- Clamps a sprinkler's spray tube to the outlet of its motor; tightened by hand.
- Datum: a shoulder on the motor, 25 mm across, which the nut must not touch.
- Motor outlet: male M22 x 1.5, full thread from 2.5 to 7.5 mm, end face at 11 mm.
- Tube: 17 mm across. A split clip on it, 20 mm across and 2 mm thick, rests on the outlet's end face and is what the nut must press on.
- When loosened, the nut must stay near its end of the tube: small pips there stand out to 17.8 mm across.
- Water at 8 bar pushes the tube out with up to 157 N.
- Outdoors, wet hands; 200,000 a year.

A hand-tight nut needs grip more than strength, so it is an ABS moulding with 32 ribs running along the pull. They stand about 0.7 mm proud, and the nut is about 26 mm across.

The hole is cored and then tapped M22 x 1.5 to a depth of 10.2 mm. Beyond the thread the bore stays at 20.5 mm, so the 20 mm clip fits inside. A 2 mm lip closes the end and bears on the clip. Its 17.4 mm hole passes the tube but not the pips, so the loosened nut cannot slide away.

The worst push, 157 N, shears the lip at 157 / (π × 20.5 × 2) = 1.2 MPa. On 5 mm of thread, counting half of it as solid, it is about 1 MPa. The nut is 14.5 mm long and starts 0.5 mm clear of the motor's shoulder, so it tightens on the clip and not on the motor.

The model, in FreeCAD:

```python
"""Tube nut; z = 0 is its open end, 0.5 mm from the motor's shoulder, and z runs away from the motor."""

import FreeCAD as App
import Part
from FreeCAD import Vector
from math import cos, radians, sin, tan

DRAFT = tan(radians(0.6))
TUBE_D = 17
OUTLET_THREAD = (22, 1.5)
TUBE_NUT_L = 14.5
TUBE_NUT_D = 26
TUBE_NUT_TAPPED = 10.2


def polar(r, angle):
    return r * cos(radians(angle)), r * sin(radians(angle))


def turned(*outline):
    """A solid of revolution about z from (r, z) corners."""
    points = [Vector(r, 0, z) for r, z in outline]
    face = Part.Face(Part.makePolygon(points + points[:1]))
    return face.revolve(Vector(0, 0, 0), Vector(0, 0, 1), 360)


def ribbed(root, tip, count, z0, z1, shape=(-0.32, -0.16, 0.16, 0.32)):
    """A ribbed drum that has these radii at z0 and is drafted toward z1."""

    def outline(less, z):
        points = [
            Vector(*polar(r - less, (k + f) * 360 / count), z)
            for k in range(count)
            for r, f in zip((root, tip, tip, root), shape)
        ]
        return Part.makePolygon(points + points[:1])

    # solid, ruled
    return Part.makeLoft([outline(0, z0), outline(1.5 * DRAFT * abs(z1 - z0), z1)], True, True)


major, minor, lip, r = OUTLET_THREAD[0] / 2, (OUTLET_THREAD[0] - OUTLET_THREAD[1]) / 2, TUBE_NUT_L - 2, TUBE_NUT_D / 2
drum = ribbed(r - 0.6, r + 0.1, 32, 1, TUBE_NUT_L - 0.6)
body = turned((0, 0), (r + 0.1, 0), (r + 0.2, 1), (r - 0.9, 1), (r - 0.9, TUBE_NUT_L - 0.6), (r - 1.4, TUBE_NUT_L), (0, TUBE_NUT_L))
bore = turned((0, 0), (major, 0), (major, TUBE_NUT_TAPPED), (minor, TUBE_NUT_TAPPED), (minor, lip), (TUBE_D / 2 + 0.2, lip),
              (TUBE_D / 2 + 0.2, TUBE_NUT_L), (0, TUBE_NUT_L))
nut = drum.fuse(body).cut(bore)

result = nut
Part.show(result)
```
